A fan under the cabin floor of a small aircraft must draw only outside air, never air from the battery bay around it. It needs a duct down to the belly skin.

- Fan: 120 mm square, lower face at z 380, centred at x −680, y 164. Four M4 screws on a 105 mm square come down through it. It is rated at 60 l/s in free air, and blows up through a floor grille of 66 holes of 8 mm.
- Belly: nine 32 mm holes, three by three at 42 mm pitch, centred under the fan, with gauze behind them.
- The skin curves both ways. Its inner face is roughly 60 mm below the fan at the outer front corner and 135 mm below it at the inner rear one.
- Sealant closes the joint at the skin, which is fitted after the duct.
- A keel stands at y 91, and a floor beam at x −590.
- One per craft, 30 a year.

The lower edge has to follow a double-curved skin, and 30 a year does not justify a mould. The duct is therefore printed in PA12 powder, with the curve built in.

It is a box 130 mm square with 2 mm walls, open at the bottom. The nine holes span 116 mm and the inside is 126 mm, so all of them open into the duct. The top has a 116 mm opening for the fan and four 4.5 mm holes, and the fan's own screws hold the duct. Its nuts go on from below before the skin closes the space. Clamped dry, the printed top would let bay air in at the fan, because the duct is under suction. A bead of the same sealant is therefore laid on the top, along the line of the fan's outer edge, before the duct is lifted into place. On a flat top the nuts would squeeze this bead out. Four pads round the screw holes, 10 mm wide and 0.5 mm high, meet the fan instead and keep the bead 0.5 mm thick. Floor, fan, pads and top are then 42.5 mm thick together, and with a 5 mm nut they take 47.5 mm of a 50 mm screw.

The edge stops 1.5 mm from the skin all round. That leaves an even bead of sealant and keeps the thin skin from being pushed out. The belly holes are the narrowest place on the way to the fan: 60 l/s through 7,240 mm² would be 8.3 m/s, and would cost about 110 Pa even without the gauze. The floor grille beyond the fan has only 3,320 mm², where 60 l/s would be 18 m/s. A fan gives its free-air flow only against no pressure, so less than 60 l/s will reach the cabin. How much must be measured on the first craft.

The model, in CadQuery:

```python
"""Cabin duct. Hangs under the cabin's fan, and gives it outside air from holes of its own in the belly."""

import math
import cadquery as cq

POD = [
    (-1490, 670, 0, 670, 0, 670, 670, 0, 0),
    (-1454, 600, 60, 622, 84, 666, 722, 6, 0),
    (-1349, 498, 124, 545, 167, 656, 799, 12, 0),
    (-1180, 402, 203, 488, 255, 645, 920, 18, 0),
    (-955, 316, 297, 455, 338, 629, 1076, 24, 0),
    (-686, 246, 380, 428, 401, 614, 1229, 26, 0),
    (-386, 209, 428, 403, 437, 605, 1346, 26, 0),
    (-70, 209, 426, 402, 444, 612, 1404, 26, 0),
    (246, 272, 383, 444, 425, 675, 1406, 26, 0),
    (546, 383, 316, 527, 381, 773, 1353, 26, 0),
    (815, 515, 245, 632, 316, 854, 1265, 24, 36),
    (1040, 643, 178, 727, 240, 903, 1174, 22, 88),
    (1209, 750, 116, 806, 160, 928, 1099, 19, 130),
    (1314, 820, 58, 856, 80, 941, 1052, 14, 156),
    (1350, 848, 16, 876, 24, 945, 1036, 7.5, 150),
]
FIN = [(2.8, 0), (1.6, 0.03), (1.15, 0.2), (1, 0.6), (0.85, 0.95), (0.4, 1), (0, 1)]  # its flank: share of thickness, share of rise
NOSE, TAIL = -1488, 1346
CHINE = 6  # the chine's place among a section's points
SKIN = 2.6


def pod_row(t):
    """The pod's lines at t, which counts rows from the nose."""
    k = min(int(t), len(POD) - 2)
    first = (POD[1][0], *(2 * a - b for a, b in zip(POD[0][1:], POD[1][1:])))
    last = (POD[-2][0], *(2 * a - b for a, b in zip(POD[-1][1:], POD[-2][1:])))
    s = t - k
    return [b + s * (c - a + s * (2 * a - 5 * b + 4 * c - d + s * (3 * (b - c) + d - a))) / 2 for a, b, c, d in zip(*[first, *POD, last][k:k + 4])]


def solve(f, lo, hi):
    """Where f changes its sign between lo and hi."""
    below = f(lo) < 0
    for _ in range(32):
        mid = (lo + hi) / 2
        lo, hi = (mid, hi) if (f(mid) < 0) == below else (lo, mid)
    return lo


def pod_station(x):
    return solve(lambda t: pod_row(t)[0] - x, 0, len(POD) - 1)


def pod_net(t):
    """The points that shape half a section, from keel to crown."""
    x, keel, cy, cz, by, bz, crown, fin, rise = pod_row(t)
    belly = [(cy * s, keel + (cz - keel) * s ** 2.4) for s in (0, 0.1, 0.3, 0.5, 0.7, 0.9, 1)]
    side = [(by - (by - cy) * s ** 2.4, bz - (bz - cz) * s) for s in (0.87, 0.62, 0.37, 0.12)]
    roof = lambda y: bz + (crown - bz) * math.sqrt(1 - (y / by) ** 1.9)
    arc = math.acos(FIN[0][0] * fin / by)
    upper = [(y, roof(y)) for y in (by * math.cos(arc * (k + 0.5) / 10.5) for k in range(10))]
    ridge = [(fin * f, roof(fin * max(f, 0.4)) + max(rise, 0) * h) for f, h in FIN]
    return [cq.Vector(x, y, z) for y, z in belly + side + upper + ridge]


def pod_inset(t, wall):
    net, ahead, out = pod_net(t), pod_net(t + 0.001), []
    for k, (p, q) in enumerate(zip(net, ahead)):
        legs = [b - a for a, b in zip(net[max(k - 1, 0):k + 1], net[max(k, 1):k + 2])]
        m, n = ((q - p).cross(leg).normalized() for leg in (legs[0], legs[-1]))
        out.append(p + (m + n) * (wall / (1 + m.dot(n))))
    return out


def pod_points(x, wall=0):
    """The same points at x, for a surface that lies wall inside the skin."""
    if not wall:
        return [cq.Vector(x, p.y, p.z) for p in pod_net(pod_station(x))]
    nets = [pod_inset(pod_station(x + d), wall) for d in (-wall, 0, wall)]
    share = lambda p, three: math.prod((x - q.x) / (p.x - q.x) for q in three if q is not p)
    return [cq.Vector(x, sum(p.y * share(p, three) for p in three), sum(p.z * share(p, three) for p in three)) for three in zip(*nets)]


FAIR_STEPS = 8  # points on the curve for each of its spans


def fair(points):
    """A smooth curve with the points as its control polygon: a parabola for each span, tangent to the next."""
    joints = [points[0], *((a + b) * 0.5 for a, b in zip(points[1:-2], points[2:-1])), points[-1]]
    curve = []
    for a, b, c in zip(joints, points[1:-1], joints[1:]):
        for s in (k / FAIR_STEPS for k in range(FAIR_STEPS)):
            curve.append(a * (1 - s) ** 2 + b * (2 * s * (1 - s)) + c * s ** 2)
    curve.append(points[-1])
    return cq.Edge.makeSpline(curve, parameters=[k / FAIR_STEPS for k in range(len(curve))])


def stations(first, last, count):
    a, b = pod_station(first), pod_station(last)
    return [pod_row(a + (b - a) * k / count)[0] for k in range(count + 1)]


def pod_half(wall=0):
    """The right half of the pod as a solid; with a wall, the room inside, which reaches past the middle."""
    sections = []
    for x in stations(NOSE + wall, TAIL - wall, 34):
        p = list(pod_points(x, wall))
        p[0], p[-1] = (cq.Vector(x, -4 if wall > 0 else -2 * bool(wall), q.z) for q in (p[0], p[-1]))
        sections.append(cq.Wire.assembleEdges([fair(p[:CHINE + 1]), fair(p[CHINE:]), cq.Edge.makeLine(p[-1], p[0])]))
    return cq.Solid.makeLoft(sections)


M4_CLEAR = 4.5
VENT_PITCH = 42
CABIN_INLET = (-722, 122, 3, 3)
PANEL = 2
FLOOR_Z = 420
FAN = 120
FAN_T = 38
FAN_PITCH = 105
CABIN_FAN = (CABIN_INLET[0] + VENT_PITCH, CABIN_INLET[1] + VENT_PITCH)  # under the floor, on the right
DUCT_W, DUCT_T, DUCT_GAP = 130, 2, 1.5  # a bead of sealant closes the duct's gap to the skin
BEAD_T, PAD_D = 0.5, 10  # another seals its top to the fan; pads round the screws keep that bead's thickness
DUCT_Z = FLOOR_Z - PANEL - FAN_T  # the fan's lower face, which the pads meet

duct = (
    cq.Workplane("XY", origin=(*CABIN_FAN, DUCT_Z - BEAD_T))
    .rect(DUCT_W, DUCT_W)
    .extrude(-200)
    .edges("|Z")
    .fillet(10)
    .faces("<Z")
    .shell(-DUCT_T)
)
pads = (
    cq.Workplane("XY", origin=(*CABIN_FAN, DUCT_Z))
    .rarray(FAN_PITCH, FAN_PITCH, 2, 2)
    .circle(PAD_D / 2)
    .extrude(-BEAD_T)
)
holes = (
    cq.Workplane("XY", origin=(*CABIN_FAN, DUCT_Z))
    .circle(FAN / 2 - 2)
    .rarray(FAN_PITCH, FAN_PITCH, 2, 2)
    .circle(M4_CLEAR / 2)
    .extrude(-(BEAD_T + DUCT_T))
)
duct = duct.union(pads).cut(holes).intersect(cq.Workplane(obj=pod_half(SKIN + DUCT_GAP)))

result = duct
```
